Two circuit boards lie one above the other in a palm-sized quadcopter, with 5.6 mm between them. The lower one holds the gyro and floats on soft foam, 50 mm² in all, squeezed by 30 %. We need a piece that presses it down onto that foam without passing on vibration from the upper board, which is fixed to the frame. Two are used, on the centre line, 8.6 mm ahead of and behind the middle. The upper board must lift off freely for repair. Order 1,200 a year.

To leave the lower board floating, the push from above should match the push from below. I use soft foam here too and give it the same 30 % squeeze: 8 mm thick, pressed to 5.6 mm.

Each pad is 5 mm square with 1 mm corner radii, so two of them cover 48 mm² against the 50 mm² underneath. With foam of similar stiffness the board then stays close to its intended height.

The pads are die cut from tape with adhesive on one face only. They stay on the lower board when the upper one is lifted away.

The model, in FreeCAD:

```python
"""Foam pad."""

import FreeCAD as App
import Part
from FreeCAD import Vector

PAD_W = 5
PAD_T = 8
PAD_R = 1

pad = Part.makeBox(PAD_W, PAD_W, PAD_T, Vector(-PAD_W / 2, -PAD_W / 2, 0))
upright_edges = [
    e for e in pad.Edges
    if abs(e.BoundBox.ZLength - PAD_T) < 0.01
]
pad = pad.makeFillet(PAD_R, upright_edges)

result = pad
Part.show(result)
```
